- Half of a strain relief where 23 leads leave an electrical cabinet. A tug from outside must not reach the terminals.
- It lies on an aluminium rail, 310 mm long and 40 mm deep, with a slot along its middle that takes M4 nuts anywhere.
- The steel back panel stands at the rail's rear face. Its notch, 276 mm wide and 22 mm high above the rail, must be closed by the two halves together.
- Lead diameters from left to right, in mm: 4, 4, 12, 4, 6, 9, 9, 9, 6, 6, 8, 6, 6, 6, 6, 6, 8, 6, 6, 6, 6, 6, 6.
- The leads must go in with their plugs already on.
- Both halves are to be one part number; 20 pieces a year.

Leads with plugs can't be threaded through holes, so the clamp splits along their middle line into two jaws. Each jaw has half of every groove. Turned over about its long axis, a jaw keeps the order of its grooves, so both are the same piece.

Each groove is 0.3 mm smaller than its lead, to squeeze the sheath. The squeeze alone can't be relied on: a printed groove may come out 0.3 mm too wide and a sheath 0.2 mm too thin, and that lead then lies 0.2 mm loose. So each lead also gets a 2.5 mm wide cable tie, pulled tight round it against the jaws' inner face once the screws are tight. The tie is about 1 mm thick, too much to follow the lead into the groove, and two neighbouring ties still fit in the 3.5 mm between their sheaths. Their heads look up, out of each other's way. Each cell takes 23 of these ties, bought and fitted with the leads. Nearly 4 mm of plastic stands between neighbours. Four M4 screws, at the ends and between groups of seven or eight leads, keep the long jaw from bowing open. How hard a tug it holds is to be tested.

A jaw is 282 mm long, 40 deep and 12.5 thick. Two of them stand 25 mm high and overlap the notch by 3 mm at the top and at both ends.

With 23 grooves in five widths and 20 pieces a year, printing in PA12 beats a mould or a long milling job. The plastic also insulates.

The part in FreeCAD (millimetres):

```python
"""Cable clamp. One of two equal jaws; it grips on z = 0, with a notch for each lead.
A cable tie round each lead, against the jaws' inner face, stops it where the squeeze fails; the ties are not drawn."""

import FreeCAD as App
import Part
from FreeCAD import Vector

CLEAR = {2: 2.4, 2.5: 2.9, 3: 3.4, 4: 4.5, 5: 5.5, 6: 6.6, 8: 9, 10: 11, 12: 13}


class CLAMP:  # the strain relief that closes the notch in the cabinet's back
    half = 12.5
    deep = 40
    web = 3.5
    squeeze = 0.3


BRANCHES = {"A": -27, "C": -9, "B": 9, "controls": 27}
CLAMP_SCREW = ("screw", None, 0, 8)
LEADS = [CLAMP_SCREW, ("frame earth", "Main breaker", -12, 4), ("floor earth 1", "Main breaker", -12, 4), ("mains", "Main breaker", 0, 12), ("floor earth 2", "Main breaker", 12, 4),
         ("Left monitor", "Branch breakers", BRANCHES["controls"], 6), ("A power", "Branch breakers", BRANCHES["A"], 9), ("C power", "Branch breakers", BRANCHES["C"], 9), CLAMP_SCREW,
         ("B power", "Branch breakers", BRANCHES["B"], 9), ("Right monitor", "Branch breakers", BRANCHES["controls"], 6),
         ("Left video", None, 0, 6), ("Left stop", "Safety relay", -12, 8), ("side stop", "Safety relay", -12, 6), ("A stop", "Safety relay", -12, 6),
         ("C stop", "Safety relay", 0, 6), ("B stop", "Safety relay", 12, 6), CLAMP_SCREW, ("pendant stop", "Safety relay", 0, 6), ("Right stop", "Safety relay", 12, 8), ("relay box", "Logic controller", 0, 6), ("Right video", None, 0, 6),
         ("A network", "Network switch", -12, 6), ("C network", "Network switch", -12, 6), ("camera", "Network switch", 0, 6), ("B network", "Network switch", 12, 6), CLAMP_SCREW]


def rod(d, start, end):
    start, end = Vector(start), Vector(end)
    return Part.makeCylinder(d / 2, (end - start).Length, start, end - start)


def lanes():
    """Where each entry of LEADS passes the clamp."""
    widths = [d + CLAMP.web for *_, d in LEADS]
    return [sum(widths[:k]) + w / 2 - sum(widths) / 2 for k, w in enumerate(widths)]


def clamp_bolts():
    return [(x, 0) for x, lead in zip(lanes(), LEADS) if lead is CLAMP_SCREW]


length = 2 * lanes()[-1] + 16
part = Part.makeBox(length, CLAMP.deep, CLAMP.half, Vector(-length / 2, -CLAMP.deep / 2, 0))
part = part.makeFillet(1, [e for e in part.Edges if abs(e.CenterOfMass.z - CLAMP.half / 2) < 0.001])
holes = [rod(CLEAR[4], (x, y, -1), (x, y, CLAMP.half + 1)) for x, y in clamp_bolts()]
notches = [rod(lead[3] - CLAMP.squeeze, (x, -CLAMP.deep, 0), (x, CLAMP.deep, 0)) for x, lead in zip(lanes(), LEADS) if lead is not CLAMP_SCREW]

result = part.cut(holes + notches)
Part.show(result)
```
